Design the front cover of a worm gearbox. It closes the housing, carries the output shaft's front bearing and holds its oil seal. Distances are from the housing's face, outwards positive.

- Housing: 90 mm bore, face 123 mm across, four M6 threads on a 106 mm circle at 45°. The gasket is 0.42 mm thick when clamped.
- Bearing 30205: cup 52 mm across and 13 mm wide, its back at +1.0 mm, with a 0.5 mm shim ring (45 x 51 mm) behind it.
- Shaft: 24 mm seal track from +1 to +21.5 mm. Seal 24 x 35 x 7 mm, changed from outside.
- Room: the sprocket starts at +24 mm; inside, the wheel's hub starts at -29 mm.

Chain and teeth load the cup sideways with 2,000 N x 137/68 + 2,050 N/2 = 5.1 kN, and its taper pushes it outwards. Oil stands above the seal. We make 3,000 a year.

A stiff bearing seat with a flange round it suits sand-cast iron, turned where it matters. Spigot, cup seat and seal bore are cut in one chucking, so seal and bearing share an axis.

The cup sits in a 64 mm hub that reaches 12.6 mm into the housing and leaves 6 mm of iron round the 52 mm seat. On that seat 5.1 kN is only 5,100 / (52 x 13) = 7.5 MPa. The 89.93 mm spigot has 0.035 mm of play per side, against 0.3 mm at the screws, so the bore takes the side load and not the screws.

Outside, the cover rises to 20.4 mm at the nose. The seal presses in flush there and comes out without removing the cover. Four ribs, 33 mm wide at the root, run from nose to rim. Between them the flange is 8 mm thick, which avoids a heavy lump of iron, and the pocket sides have 4° of draft. Spot faces seat the screw heads.

CAD program (OpenSCAD, mm):

```openscad
// Output cover. z = 0 is its gasket face, 0.42 mm out from the housing's face; +z points outwards.
// COVER_FACE and CUP_Y are measured from the wheel's middle.

$fn = 192;

DRAFT = 2;
SLIP = 0.07;
SNUG = 0.012;
LEAD_IN = 1;
CLEAR = 6.6;  // M6
COVER_FACE = 45;
COVER_BORE = 90;
COVER_PCD = 106;
CUP_Y = 46;
CUP_RELIEF = [45, 2];
GASKET_SET = 0.42;
OUTPUT_PLAY = 0.03;
COVER_D = 121;
COVER_T = 8;
COVER_H = 20;
COVER_NOSE = 42;
COVER_RIB = 33;
COVER_HUB_D = 64;
COVER_HUB_L = 13;
SPIGOT_L = 4.5;
SPOT = 1.5;
COVER_SPOT_D = 13;
FLANGE_D = 165;
FLANGE_L = 48;
FLANGE_T = 11;
B30205 = [25, 52, 16.25];
OUTPUT_SEAL = [24, 35, 7];
CUP_BORE = B30205[1] - SNUG;
SHIMS = [45, 51, 0.5];  // a gauged pack behind each cup: the back one centres the wheel, the front one sets the end play
eps = 0.01;

module bolt_circle(d, count = 4, start = 45) {
    for (k = [0 : count - 1])
        rotate(start + 360 * k / count) translate([d / 2, 0, 0]) children();
}

// Revolves a section of [radius, z] corners about z.
module turn(corners) {
    rotate_extrude() polygon(corners);
}

// A hole from z = 0 down, open at the top.
module drill(d, depth) {
    translate([0, 0, -depth]) cylinder(d = d, h = depth + eps);
}

// One drafted corner of a pocket, with its floor fillet.
module pocket_corner(root, fillet_r = 2) {
    a = 2 * DRAFT;
    h = FLANGE_L - FLANGE_T;
    steps = 16;
    centre = root + fillet_r * tan(a) - fillet_r / cos(a);
    turn(concat(
        [[0, 0]],
        [for (i = [0 : steps])
            let (t = -90 + (90 - a) * i / steps)
            [centre + fillet_r * cos(t), fillet_r + fillet_r * sin(t)]],
        [[root + h * tan(a), h], [0, h]]
    ));
}

// The four hollows between a cross of broad ribs, from z = 0 up.
module pockets(rib, root) {
    near = rib / 2 + root;
    far = rib / 2 + FLANGE_D / 2 - root;
    for (a = [0 : 90 : 270])
        rotate(a) hull()
            for (x = [near, far], y = [near, far])
                translate([x, y, 0]) pocket_corner(root);
}

COVER_SPIGOT = [
    [COVER_HUB_D / 2, -COVER_HUB_L],
    [COVER_HUB_D / 2, -SPIGOT_L],
    [(COVER_BORE - SLIP) / 2, -SPIGOT_L],
    [(COVER_BORE - SLIP) / 2, 0]
];
COVER_OUTSIDE = [
    [COVER_D / 2, 0],
    [COVER_D / 2, COVER_T],
    [COVER_D / 2 - 1, COVER_T],
    [COVER_NOSE / 2, COVER_H]
];
CUP_SEAT = CUP_Y + OUTPUT_PLAY + SHIMS[2] - COVER_FACE - GASKET_SET;
COVER_BORES = [
    [CUP_BORE / 2 + LEAD_IN, -COVER_HUB_L],
    [CUP_BORE / 2, LEAD_IN - COVER_HUB_L],
    [CUP_BORE / 2, CUP_SEAT],
    [CUP_RELIEF[0] / 2, CUP_SEAT],
    [CUP_RELIEF[0] / 2, CUP_SEAT + CUP_RELIEF[1]],
    [OUTPUT_SEAL[1] / 2, CUP_SEAT + CUP_RELIEF[1]]
];
// the seal is pressed in flush from outside
SEAL_MOUTH = [
    [OUTPUT_SEAL[1] / 2, COVER_H - LEAD_IN],
    [OUTPUT_SEAL[1] / 2 + 0.3, COVER_H]
];

module cover() {
    difference() {
        turn(concat([[0, -COVER_HUB_L]], COVER_SPIGOT, COVER_OUTSIDE, [[0, COVER_H]]));
        translate([0, 0, COVER_T]) pockets(COVER_RIB, 12);
        turn(concat(
            [[0, -COVER_HUB_L - eps], [CUP_BORE / 2 + LEAD_IN, -COVER_HUB_L - eps]],
            COVER_BORES,
            SEAL_MOUTH,
            [[OUTPUT_SEAL[1] / 2 + 0.3, COVER_H + eps], [0, COVER_H + eps]]
        ));
        translate([0, 0, COVER_T]) bolt_circle(COVER_PCD) {
            drill(CLEAR, COVER_T + eps);
            drill(COVER_SPOT_D, SPOT);
        }
    }
}

cover();
```
